- Carries the hinge between the two handles of a crimping tool. Rocking it resets how far the jaws close.
- Datum: the hinge bolt, 8.96 mm shank, at (0, 0), in a fork 8.4 mm wide. It pushes in +y with 9.0 kN.
- Fixed pin, 8.04 mm, at (53, 23).
- M10 set screw pointing in -y at x = 21, with a flat 7 mm tip at y = 31. One turn (1.5 mm) each way is the range.
- M6 set screw, 4 mm tip, at x = 70, y = 31, clamps it.
- Room: a pocket 10 mm wide, with its roof at y = 33 and its end at x = 78.
- A jaw's eye, 9.5 mm radius, turns about (2, 29) in the same plane.
- 10,000 a year; greased, outdoors.

All the loads lie in one plane, so a flat plate will do: 8 mm of 42CrMo4, laser cut, hardened to 42 HRC, with ground bores.

The hinge load acts 53 mm from the pin and the M10 screw 32 mm, so the screw pushes back with 9.0 × 53 / 32 = 14.9 kN. A flat edge would ride on the rim of the screw's tip as the arm rocks. I mill a crown of 40 mm radius there; the contact then wanders only about 1.5 mm, inside the tip's 3.5 mm radius.

A hollow of 13 mm radius clears the jaw's eye. It leaves a neck 21 mm deep, about 14 mm from the hinge load, where bending gives 9,000 × 14 / (8 × 21² / 6) = 214 MPa. The hinge eye has 12.5 mm radius and the pin eye 10.5 mm. Behind the pin the top edge runs straight, as a seat for the clamping screw.

CAD program (FreeCAD, mm):

```python
"""Adjusting arm. The hinge bolt, the brief's datum, is at KNEE: every x here is 96 more than in the brief."""

from math import asin, atan2, cos, dist, sin
import FreeCAD as App
import Part
from FreeCAD import Vector

KNEE = (96, 0)  # 2 past dead centre
ARM_PIN = (149, 23)
TOGGLE_D = 9
PLAY = 0.04
EYE_T = 8
ARM_T = EYE_T  # plate
ARM_TOP, CROWN_R = 31, 40  # the adjusting screw's flat tip bears on a crown, and so never on its rim
ADJUST_X = 117
LOCK_X = 166
ARM_CROWN = [(135, ARM_TOP - 3, 3), (128, 40, -10), (ADJUST_X, ARM_TOP - CROWN_R, CROWN_R), (112.5, 28.8, 2)]
ARM_OUTLINE = [(97, 28, -13), (*KNEE, 12.5), (141, -38, -45), (*ARM_PIN, 10.5), (LOCK_X + 2, ARM_TOP - 3, 3), *ARM_CROWN]
PIN_BORE = 8
PIN_D = PIN_BORE + 0.04  # pressed in
ARM_BORE = PIN_D + PLAY


def tangents(rows):
    """Both ends of the common tangent from each arc to the next."""
    for (x0, y0, r0), (x1, y1, r1) in zip(rows, rows[1:] + rows[:1]):
        a = atan2(y1 - y0, x1 - x0) + asin((r0 - r1) / dist((x0, y0), (x1, y1)))
        yield [Vector(x + r * sin(a), y - r * cos(a), 0) for x, y, r in ((x0, y0, r0), (x1, y1, r1))]


def outline(rows):
    """The closed wire of a chain of arcs and their common tangents."""
    lines = list(tangents(rows))
    edges = []
    for (start, end), (following, _), (x, y, r) in zip(lines, lines[1:] + lines[:1], rows[1:] + rows[:1]):
        edges.append(Part.LineSegment(start, end).toShape())
        circle = Part.Circle(Vector(x, y, 0), Vector(0, 0, 1), abs(r))
        first, last = (end, following) if r > 0 else (following, end)
        edges.append(Part.ArcOfCircle(circle, circle.parameter(first), circle.parameter(last)).toShape())
    return Part.Wire(edges)


profile = Part.Face(outline(ARM_OUTLINE)).translated(Vector(0, 0, -ARM_T / 2))
arm = profile.extrude(Vector(0, 0, ARM_T))
for centre, diameter in ((KNEE, TOGGLE_D), (ARM_PIN, ARM_BORE)):
    arm = arm.cut(Part.makeCylinder(diameter / 2, ARM_T, Vector(*centre, -ARM_T / 2)))

result = arm
Part.show(result)
```
